Behind a robot's elbow is a hatch through which fitters part the wrist's plugs. It needs a lid. Positions are (across from the centreline, up from the elbow axis), in mm.

- Hatch: ±55 across, 107 to 161 up, in a flat milled face 165 wide that runs from 95 to 172 up. Below 95 the casting stands proud of it.
- M5 threads, 10 deep, at (±63, 156) and (±62, 118).
- Two M5 earth screws at (±63, 137) stand 6 mm out of the same face and stay under the lid.
- Cable loops stand up to 28 mm out of the face and must not be pinched.
- The lid may stand out 45 mm at most.
- It swings through a hall with spatter and dust, is knocked now and then, and must seal with liquid gasket.
- Opened at each wrist change; 1,200 a year.

The cable loops need depth, so this is a dish and not a plate: 38 mm high with a 4.5 mm wall, which leaves 33.5 mm inside for loops of 28 mm.

At 1,200 a year a metal mould pays for itself, and A356 fills it well. The sides lean 12 degrees, so the casting leaves the mould easily, and the 12 mm outer edge has no corner to catch on a clamp. A folded sheet box would need welded corners to seal.

The rim measures 152 × 73 mm and surrounds the hatch on all sides. Only its joint face is milled, after 1.5 mm of stock, to give the gasket a flat seat. At each screw the wall, here 3.2 mm thick, is drawn in to a recess open toward the edge, with a 4 mm land at its foot. A short M5 screw then does the job, and a straight key reaches it.

The model, in build123d:

```python
"""Rear cover."""

import math
from collections import namedtuple
from build123d import *

CENTRE = [(0, 0)]
Bore = namedtuple("Bore", "name axis d top floor at fit cored tilt", defaults=(CENTRE, False, 0, 0))
Holes = namedtuple("Holes", "name axis d top floor at kind tilt swing", defaults=("clear", 0, 0))
BLIND = {"blind": 118, "ream": 140, "ream to the point": 118, "tap": 140}  # with the angles of their drills
Flat = namedtuple("Flat", "name axis outline top floor tilt", defaults=(0,))


def polar(r, angle, at=(0, 0)):
    return at[0] + r * math.cos(math.radians(angle)), at[1] + r * math.sin(math.radians(angle))


def corners(*points):
    """An outline is the circles (u, v, radius) that it wraps anticlockwise; here from its corners and their radii."""
    out = []
    for before, (u, v, r), after in zip(points[-1:] + points[:-1], points, points[1:] + points[:1]):
        come, go = math.atan2(v - before[1], u - before[0]), math.atan2(after[1] - v, after[0] - u)
        turn = (go - come + math.pi) % math.tau - math.pi
        r = math.copysign(r, turn)
        out.append((*polar(r / math.cos(turn / 2), math.degrees(come + turn / 2) + 90, (u, v)), r))
    return out


def grown(outline, by):
    return [(u, v, r + by) for u, v, r in outline]


PITCH = {3: 0.5, 4: 0.7, 5: 0.8, 6: 1, 8: 1.25, 10: 1.5, 12: 1.75, 14: 1, 16: 2, 36: 1.5, 75: 2}
CLEAR = {3: 3.4, 4: 4.5, 5: 5.5, 6: 6.6, 8: 9, 10: 11, 12: 13.5, 16: 18}
HEAD = {3: 5.5, 4: 7, 5: 8.5, 6: 10, 8: 13, 10: 16, 12: 18, 16: 24}  # ISO 4762
LEAD = 0.5  # lead-in chamfer
REAR_COVER, REAR_COVER_HIGH = corners((-76, 97, 34), (76, 97, 34), (76, 170, 24), (-76, 170, 24)), 38
REAR_COVER_SCREWS = [(-63, 156), (63, 156), (-62, 118), (62, 118)]
COVER_LAND, COVER_STOCK = 4, 1.5
WAY = {"X": Vector(1, 0, 0), "Y": Vector(0, 1, 0), "Z": Vector(0, 0, 1)}
CUT = Mode.SUBTRACT


def across(axis, level):
    return {"X": Plane.YZ.offset(level), "Y": Plane.XZ.offset(-level), "Z": Plane.XY.offset(level)}[axis]


def facing(way, level=0, at=(0, 0)):
    """The place at that level of an axis, with its own z along "+X", "-Y" and so on."""
    plane = across(way[1], level)
    return Location(Plane(plane.from_local_coords(at), x_dir=plane.x_dir, z_dir=WAY[way[1]] * (1 if way[0] == "+" else -1)))


def tangents(outline):
    """For each circle of an outline: where the outline meets it, the middle of its arc, and where it leaves."""
    pairs = zip(outline, outline[1:] + outline[:1])
    normals = [math.degrees(math.atan2(b[1] - a[1], b[0] - a[0]) - math.acos((a[2] - b[2]) / math.dist(a[:2], b[:2]))) for a, b in pairs]
    arcs = []
    for (u, v, r), come, go in zip(outline, normals[-1:] + normals[:-1], normals):
        turn = (go - come) % 360 if r > 0 else -((come - go) % 360)
        arcs.append([polar(r, come + turn * part, (u, v)) for part in (0, 0.5, 1)])
    return arcs


def sketch_of(plane, outline):
    with BuildSketch(plane) as sketch:
        if len(outline) == 1:
            with Locations(outline[0][:2]):
                Circle(outline[0][2])
        else:
            arcs = tangents(outline)
            with BuildLine():
                for arc, following in zip(arcs, arcs[1:] + arcs[:1]):
                    ThreePointArc(*arc)
                    Line(arc[2], following[0])
            make_face()
    return sketch.sketch


def slab(axis, outline, start, end, draft=0, edge=0, mode=Mode.ADD, tilt=0):
    """An outline drawn from start to end; it narrows by the draft, and its far edge is rounded."""
    with BuildPart() as piece:
        first = sketch_of(across(axis, start), outline)
        if draft:
            loft([first, sketch_of(across(axis, end), grown(outline, -abs(end - start) * math.tan(math.radians(draft))))], ruled=True)
        else:
            extrude(first, end - start, dir=WAY[axis])
        if edge:
            fillet(piece.faces().sort_by(Axis((0, 0, 0), WAY[axis] * (end - start)))[-1].edges(), edge)
    return add(piece.part, rotation=(0, tilt, 0), mode=mode)


def spun(profile, axis="Z", at=CENTRE, mode=Mode.ADD, tilt=0, swing=0):
    """A profile of (radius, level) revolved about an axis."""
    with BuildPart() as piece:
        with BuildSketch(Plane.XZ):
            with BuildLine():
                Polyline(*profile, close=True)
            make_face()
        revolve(axis=Axis.Z)
    return add([Rot(0, tilt, swing) * facing("+" + axis, 0, place) * piece.part for place in at], mode=mode)


def drilled(cut):
    """The drill's diameter and the depth of its shoulder for a hole."""
    deep = abs(cut.floor - cut.top)
    if cut.kind.startswith("tap"):
        return round(cut.d - PITCH[cut.d] + 0.01, 1), deep + 3 * PITCH[cut.d]
    return (cut.d - 0.2, deep + (cut.kind == "ream")) if cut.kind.startswith("ream") else (cut.d, deep)


def cutter(cut):
    """The solids that a cut takes away."""
    if isinstance(cut, Flat):
        return slab(cut.axis, cut.outline, cut.top, cut.floor, mode=Mode.PRIVATE, tilt=cut.tilt).solids()
    r, deep, way = cut.d / 2, abs(cut.floor - cut.top), math.copysign(1, cut.floor - cut.top)
    wall = [(r, 0), (r, deep), (0, deep)]
    if isinstance(cut, Bore) and cut.fit:
        wall = [(r + LEAD, 0), (r, LEAD)] + wall[1:]
    elif isinstance(cut, Holes) and cut.kind in BLIND:
        d, shoulder = drilled(cut)
        point = d / 2 / math.tan(math.radians(BLIND[cut.kind] / 2))
        wall = dict.fromkeys(wall[:2] + [(d / 2, deep), (d / 2, shoulder), (0, shoulder + point)])
    profile = [(0, cut.top)] + [(r, cut.top + way * z) for r, z in wall]
    return spun(profile, cut.axis, cut.at, Mode.PRIVATE, cut.tilt, getattr(cut, "swing", 0)).solids()


def machine(cuts):
    if cuts:
        add([solid for cut in cuts for solid in cutter(cut)], mode=CUT)


def cast_and_machined(form, cores, cuts):
    with BuildPart() as piece:
        add(form)
        if cores:
            add(cores, mode=CUT)
        machine(cuts)
    return piece.part


Cover = namedtuple("Cover", "outline high draft edge screws screw wall")
HATCH_COVER = Cover(REAR_COVER, REAR_COVER_HIGH, 12, 12, REAR_COVER_SCREWS, 5, 4.5)


def scallop(cover, at, r):
    """The outline of a screw's recess, open toward the nearest edge."""
    reach = lambda angle: max((u - at[0]) * polar(1, angle)[0] + (v - at[1]) * polar(1, angle)[1] + radius for u, v, radius in cover.outline)
    return [(*at, r), (*polar(16, min(range(360), key=reach), at), r + 2)]


def cover_rim(cover):
    return grown(cover.outline, COVER_STOCK * math.tan(math.radians(cover.draft)))


def cover_form(cover):
    with BuildPart() as form:
        slab("Z", cover_rim(cover), -COVER_STOCK, cover.high, cover.draft, cover.edge)
        for at in cover.screws:
            slab("Z", scallop(cover, at, HEAD[cover.screw] / 2 + 1), COVER_LAND, cover.high + 1, -2, mode=CUT)
    return form.part


def cover_room(cover):
    with BuildPart() as room:
        slab("Z", grown(cover_rim(cover), -cover.wall), -COVER_STOCK, cover.high - cover.wall, cover.draft, cover.edge - cover.wall)
        for at in cover.screws:
            slab("Z", scallop(cover, at, HEAD[cover.screw] / 2 + 4), -COVER_STOCK, cover.high, -2, mode=CUT)
    return room.part


def cover_cuts(cover):
    return [Flat("joint face", "Z", grown(cover.outline, 30), -COVER_STOCK, 0), Holes("screws", "Z", CLEAR[cover.screw], 0, COVER_LAND, cover.screws)]


cover = HATCH_COVER

result = cast_and_machined(cover_form(cover), cover_room(cover), cover_cuts(cover))
```
